This is the upright of a gantry frame that carries a travelling bridge indoors. Heights are from the top of its foot plate.

- A 350 mm square foot plate closes the bottom at 0, and a 300 mm square head plate closes the top at 2,390 mm. Both are welded on.
- Nuts on the foot plate leave a 250 mm square free around the centre.
- Stiffening ribs 12.7 mm thick are welded to two opposite sides, 150 mm apart between centres. They need flat ground.
- In a hard stop the top sees 3 kN sideways, in any direction, with 14 kN down. It should move no more than 1.5 mm.
- An M8 earth connection is needed 300 mm up, on a ribbed side.
- The other ribbed side needs four M12 threads, 150 mm apart across and 120 mm in height, centred 1,925 mm up. Each plain side needs four M10, 80 mm apart across and 150 mm in height, centred 2,240 mm up.
- 160 are needed a year.

Stiffness decides the section, not strength. As a cantilever, 203 mm square tube with a 12.7 mm wall moves 3,000 x 2,390³ / (3 x 206,000 x 56.8 x 10⁶) = 1.2 mm. A 152 mm tube with the same wall would move 3 mm. Stress at the foot is only 19 MPa, in a corner when the push is diagonal, so plain S235 will do.

The flat between the corner radii is 171 mm wide. The ribs' outer edges are 163 mm apart, so they land on it with about 4 mm to spare each side. That is with the 16 mm corners drawn. Cold-formed tube with this wall often has corners of 30 mm or more, and the ribs would hang over them, so order hot-finished tube with corner radii of no more than 20 mm.

Stock tube needs only a square saw cut at 2,390 mm, then drilling and tapping. The 12.7 mm wall takes threads directly, without inserts: the M8 for earth, four M12 in the opposite side and four M10 high up in each of the other two.

CAD program (build123d, mm):

```python
"""Column tube."""

from functools import cache
from build123d import *

INCH = 25.4
WALL = 0.5 * INCH
TUBE = 8 * INCH
TUBE_R = 16
PITCH = {5: 0.8, 6: 1, 8: 1.25, 10: 1.5, 12: 1.75, 14: 2, 16: 2, 20: 2.5}
TAP_DRILL = {5: 4.2, 6: 5, 8: 6.8, 10: 8.5, 12: 10.2, 14: 12, 16: 14, 20: 17.5}
UP = (0, 0, 1)
LEFT = (-1, 0, 0)
RIGHT = (1, 0, 0)
FRONT = (0, -1, 0)
BACK = (0, 1, 0)
HANGING = (Align.CENTER, Align.CENTER, Align.MAX)


def row(count, pitch, middle=0):
    return [middle + (k - (count - 1) / 2) * pitch for k in range(count)]


def grid(xs, ys):
    return [(x, y) for x in xs for y in ys]


def corners(wide, deep, x=0, y=0):
    return grid(row(2, wide, x), row(2, deep, y))


COLUMN_L = 2390
COLUMN_END_HOLES = [(x, -TUBE / 2, z) for x, z in corners(150, 120, y=1925)]
COLUMN_SIDE_HOLES = {way: [(way[0] * TUBE / 2, y, z) for y, z in corners(80, 150, y=2240)] for way in (LEFT, RIGHT)}
COLUMN_EARTH = (0, TUBE / 2, 300)


def frame(origin, z=UP, x=None):
    return Plane(origin, x_dir=x, z_dir=z).location


def spots(points, facing=UP):
    return Locations(*[frame(p, facing) for p in points])


def drilled(points, d, depth, facing=UP):
    with spots(points, facing):
        Cylinder(d / 2, depth, align=HANGING, mode=Mode.SUBTRACT)


def tapped(points, size, depth, facing=UP, blind=False):
    drilled(points, size, depth, facing)
    if blind:
        drilled(points, TAP_DRILL[size], depth + 3 * PITCH[size], facing)


def tube_section(wide, high):
    with BuildSketch() as section:
        RectangleRounded(wide, high, TUBE_R)
        RectangleRounded(wide - 2 * WALL, high - 2 * WALL, TUBE_R - WALL, mode=Mode.SUBTRACT)
    return section.sketch


@cache
def make_column_tube():
    with BuildPart() as tube:
        extrude(tube_section(TUBE, TUBE), amount=COLUMN_L)
        tapped(COLUMN_END_HOLES, 12, WALL, FRONT)
        for way, holes in COLUMN_SIDE_HOLES.items():
            tapped(holes, 10, WALL, way)
        tapped([COLUMN_EARTH], 8, WALL, BACK)
    return tube.part


result = make_column_tube()
```
